- Holds the battery on a humanoid robot's back.
- Datum: the chest's rear plate and its middle line; z = 0 at the lower pair of fixing points.
- Chest: M4 threads at y = ±77, z = 0 and 64, each with a 28 mm spacer standing on the plate. M4 screw heads are 4 mm high.
- Battery: 66 deep, 154 wide, 114 high, 2.7 kg. Four M4 threads underneath, at ±20 (depth) and ±55 (width) from its middle.
- Charging socket: on the battery's rear face, its lower edge 29 mm above the bottom. It must stay free.
- The battery goes in from behind.
- Room: y = ±85; a circuit board's cover begins at z = 86.
- Jolts from walking, about three times the weight.
- One per robot, ten robots a year.

A flat back, a floor and a low lip can all come from one sheet with two bends. I take 2 mm 5052-H32, which bends without cracking at an inside radius of 2 mm. It is laser cut with its holes, so there is no tool to wait for.

The tray is 164 mm wide and its back is 120 mm high. It is 77 mm deep inside. The 66 mm battery therefore stands 5.5 mm off the back, clear of the 4 mm screw heads behind its corners. The lip rises 18 mm above the floor: it catches the battery as it is set in, and stays below the charging socket. Four M4 screws through the floor hold the pack.

The battery's weight acts about 40 mm behind the back plate. At three times its weight the bend sees 3 × 26.5 × 0.04 = 3.2 N·m, or about 29 MPa over the 164 mm width. That is far below the sheet's yield.

The part in build123d (millimetres):

```python
"""Battery tray. x points forward and z up; the chest's rear plate has its rear face at x = -40, and the brief's z = 0 is z = 130 here."""

from build123d import *

CLEAR = {2: 2.4, 2.5: 2.9, 3: 3.4, 4: 4.5, 5: 5.5, 6: 6.6, 8: 9}
BATTERY_SCREWS = [(x, y) for x in (-20, 20) for y in (-55, 55)]
TRAY_X, TRAY_Z, TRAY_T, TRAY_HALF, TRAY_TOP, TRAY_LIP = (-149, -68), 84, 2, 82, 204, 20
TRAY_SCREWS = [(y, z) for y in (-77, 77) for z in (130, 194)]
X = Vector(1, 0, 0)
Y = Vector(0, 1, 0)
HERE = Location()
CUT = Mode.SUBTRACT


def frame(origin, z_dir, x_dir):
    return Plane(origin, x_dir, z_dir).location


ALONG_X = frame((0, 0, 0), X, Y)


def outline(*corners):
    """A face through corners (u, v) or (u, v, radius)."""
    turn = sum(a[0] * b[1] - a[1] * b[0] for a, b in zip(corners, corners[1:] + corners[:1]))
    with BuildSketch() as sketch:
        Polygon(*[c[:2] for c in (corners if turn > 0 else corners[::-1])], align=None)
        for u, v, radius in (c for c in corners if len(c) > 2 and c[2]):
            fillet(sketch.vertices().sort_by_distance((u, v, 0))[0], radius)
    return sketch.sketch


def slab(face, axis, start, end, mode=Mode.ADD, at=HERE):
    """Extrudes a face along "x" (drawn in y, z), "y" (x, z) or "z" (x, y)."""
    low, high = sorted((start, end))
    plane = Plane(at * {"x": Plane.YZ.offset(low), "y": Plane.XZ.offset(-high), "z": Plane.XY.offset(low)}[axis].location)
    extrude(plane * face, high - low, dir=plane.z_dir, mode=mode)


def holes(d, start, end, spots=((0, 0),), at=HERE, mode=CUT):
    with Locations(*[at * Pos(u, v, (start + end) / 2) for u, v in spots]):
        Cylinder(d / 2, abs(end - start), mode=mode)


(rear, front), top, lip, floor = TRAY_X, TRAY_TOP, TRAY_Z + TRAY_LIP, TRAY_Z + TRAY_T
with BuildPart() as part:
    slab(outline((front, top), (front, TRAY_Z, 2 * TRAY_T), (rear, TRAY_Z, 2 * TRAY_T), (rear, lip), (rear + TRAY_T, lip), (rear + TRAY_T, floor, TRAY_T),
                 (front - TRAY_T, floor, TRAY_T), (front - TRAY_T, top)), "y", -TRAY_HALF, TRAY_HALF)
    holes(CLEAR[4], front, front - TRAY_T, TRAY_SCREWS, ALONG_X)
    holes(CLEAR[4], TRAY_Z, floor, BATTERY_SCREWS, Pos((rear + front) / 2, 0, 0))

result = part.part
```
